- Sits between a metal screw ring and the glass of an oil-level window, so that the ring can turn without dragging or scratching the glass.
- Ring: flat shelf in a pocket of 27.8 mm bore and 7.1 mm depth, with a 20 mm viewing hole.
- Glass: 27 mm across, 4 mm thick.
- Behind the glass an O-ring of 3.5 mm cord fills the rest of the pocket's depth. It must be squeezed 20 to 28 %.
- It must not show in the viewing hole.
- Pressed steadily by the O-ring; 60 °C, behind the seal and so normally dry.
- 2,000 a year.

PET film is smooth, hard enough not to creep out from under the glass, and at ease at 60 °C.

The O-ring sets the thickness. Its gap must be 2.52 to 2.8 mm, so the washer may be 0.3 to 0.58 mm thick. I take 0.5 mm film, which gives 26 %. With no washer the squeeze would drop to 11 %.

The outside is 27.4 mm: 0.2 mm clear of the pocket all round, and wider than the glass, so the glass edge never meets the metal shelf. The 21 mm bore stays 0.5 mm back from the edge of the view. That leaves a web 3.2 mm wide, enough to cut cleanly on a steel-rule die.

The model, in CadQuery:

```python
"""Window washer."""

import cadquery as cq

SLIP_D = 27.4
SLIP_BORE = 21
SLIP_T = 0.5
outside = SLIP_D
bore = SLIP_BORE
height = SLIP_T

result = cq.Workplane("XY").circle(outside / 2).circle(bore / 2).extrude(height)
```
